Turning at 108 rpm, this part moves a bronze nut, threaded to suit but for a 12.5 mm recess, 5.5 mm deep, in its rear face, at 5.4 mm/s against 2 kN either way, or an estimated 5 kN in a jam, inside a greased, sealed actuator of which 20,000 are built a year. Measured forward from the front face of two angular contact bearings (10 mm bore, together 16 mm long), a gear with a 10.12 mm bore and flats 8.32 mm apart sits from −22 to −16 mm, or up to 0.7 mm further forward, clamped by a washer and M8 lock nut, 10.8 mm thick together, with a wall at −35 mm; a circlip leaves 17.9 mm free across at the front. The 27 mm nut's rear face travels from 5.5 to 255.5 mm and must be stopped at 3.5 mm, while a 4 mm guide ring with an 8.12 mm bore stops its front at 284.5 mm, held by a like washer and lock nut, with a wall at 301.5 mm.

The speed asks for a 3 mm lead, and buckling sets the diameter. Fully out, about 261 mm stands in compression. The 8.5 mm core of Tr12x3, taken as hinged, buckles at π² × 210,000 × 256 / 261² = 7.8 kN, above the 5 kN jam. Tr10x3, with a 6.5 mm core, would buckle at 2.7 kN.

A 16 mm collar, 3.5 mm thick, passes push into the bearing, fits inside the circlip and stops the nut at 3.5 mm. It is headed on C45 bar, since turning it would waste most of a 16 mm bar. The thread is then rolled from a 10.05 mm blank and starts 4 mm ahead of the collar, which leaves room for its run-out.

Both ends are turned to M8. Pull loads the rear one, where a jam makes 5000 N / 36.6 mm² = 137 MPa. The flats, 8.2 mm apart, run 0.7 mm into the bearing, so the gear can follow if the pair comes narrow.

CAD program (OpenSCAD, mm):

```openscad
// Lead screw. Z points forward; the bearings' front face is at CLIP_Z, 38.5 mm ahead of the origin.

$fn = 96;

STROKE = 250;
OVERTRAVEL = 2;
BEARING_Z = 22.5;
BEARING_BORE = 10;
BEARING_W = 8;
CLIP_Z = BEARING_Z + 2 * BEARING_W;
SECOND_WIDTH = 7;
OVERHANG = 1;
SECOND_Z = 8.5;
THIRD_Z = SECOND_Z + SECOND_WIDTH + OVERHANG;
SCREW_D = 12;
BLANK_D = 10.05;
RUN_OUT = 4;
END_D = 8;
END_L = 12;
FLATS = 8.2;
STOP_D = 16;  // a headed collar takes the thrust and stops the nut
STOP_Z = CLIP_Z + 3.5;
NUT_Z = STOP_Z + OVERTRAVEL;
NUT_L = 27;
TIP_Z = NUT_Z + NUT_L + STROKE + OVERTRAVEL;
GUIDE_L = 4;
eps = 0.01;

// A closed profile of [diameter, z], revolved about Z.
module turned(profile) {
    rotate_extrude()
        polygon([for (p = profile) [p[0] / 2, p[1]]]);
}

TAIL_Z = THIRD_Z - END_L;
POINT_Z = TIP_Z + GUIDE_L + END_L;
TAKE_UP = 0.7;  // so far the lock nut can push the output gear on, as paired bearings come narrow
FLATS_Z = [THIRD_Z + TAKE_UP, BEARING_Z + TAKE_UP];
TAIL_PROFILE = [
    [END_D - 1.6, TAIL_Z],
    [END_D, TAIL_Z + 0.8],
    [END_D, FLATS_Z[0]],
    [BEARING_BORE - 0.6, FLATS_Z[0]],
    [BEARING_BORE, FLATS_Z[0] + 0.3],
    [BEARING_BORE, CLIP_Z],
    [STOP_D, CLIP_Z]
];
TIP_PROFILE = [
    [SCREW_D, TIP_Z],
    [END_D, TIP_Z],
    [END_D, POINT_Z - 0.8],
    [END_D - 1.6, POINT_Z]
];

module screw() {
    difference() {
        turned(concat(
            [[0, TAIL_Z]],
            TAIL_PROFILE,
            [
                [STOP_D, STOP_Z],
                [BLANK_D, STOP_Z],
                [BLANK_D, STOP_Z + RUN_OUT],
                [SCREW_D, STOP_Z + RUN_OUT]
            ],
            TIP_PROFILE,
            [[0, POINT_Z]]
        ));
        for (side = [-1, 1])
            translate([side * (FLATS / 2 + 1) - 1, -BEARING_BORE / 2, FLATS_Z[0] - eps])
                cube([2, BEARING_BORE, FLATS_Z[1] - FLATS_Z[0] + eps]);
    }
}

screw();
```
